The bed of a lifting table is guided by upright square bars, each running between track rollers. This part holds one roller and lets a fitter set it against the bar.

- It stands on a level plate 10 mm thick, the datum. It is fixed from below through slots that will follow its holes.
- Roller: 52 mm diameter, axis level, on a 20 mm stud. The stud's plain shank is 20 mm long, followed by an M20 × 1.5 thread. The roller must clear the plate.
- Setting: about 3 mm either way, square to the roller's axis. An M8 screw, 17 mm above the plate, pushes on the part's end.
- The bar pushes the roller level, with up to 1.5 kN when a skid brakes.
- Make 720 a year.

The roller needs an upright face standing square on a level foot, which is what a rolled angle is. A 44 mm length of 70 × 70 × 8 angle in S355 is sawn off, drilled and tapped.

The stud's seat is reamed to 20 mm in the web, 45 mm above the plate, so the roller clears the plate by 19 mm. The web takes 8 mm of the plain shank; a loose collar behind it carries the nut past the rest.

The 1.5 kN push acts at that height and tries to tip the part over its end: 1.5 kN × 45 mm = 68 N·m. Over half the length, 22 mm, this pulls about 3 kN, shared by two M8 bolts. Their holes are tapped in the flange, 22 and 54 mm from the heel, so nobody has to hold a nut beneath the stud. The sawn end of the web gives the setting screw its face.

The model, in CadQuery:

```python
"""Roller carrier."""

import cadquery as cq

ANGLE = 70
ANGLE_T = 8
M8 = 8
CAM_STUD_D = 20
CARRIER_L, CARRIER_STUD_Z, CARRIER_BOLTS = 44, 45, (22, 54)


def angle_section(leg=ANGLE, t=ANGLE_T):
    """Rolled angle about the x axis: heel on the axis, flange along y, web along z."""
    return (
        cq.Workplane("YZ")
        .polyline([(0, 0), (leg, 0), (leg, t), (t, t), (t, leg), (0, leg)])
        .close()
    )


bolts = (
    cq.Workplane("XY")
    .pushPoints([(0, y) for y in CARRIER_BOLTS])
    .circle(M8 / 2)
    .extrude(ANGLE_T)
)
# the stud's seat
stud = (
    cq.Workplane("XZ")
    .center(0, CARRIER_STUD_Z)
    .circle(CAM_STUD_D / 2)
    .extrude(-ANGLE_T)
)

carrier = angle_section().extrude(CARRIER_L / 2, both=True).cut(bolts).cut(stud)

result = carrier
```
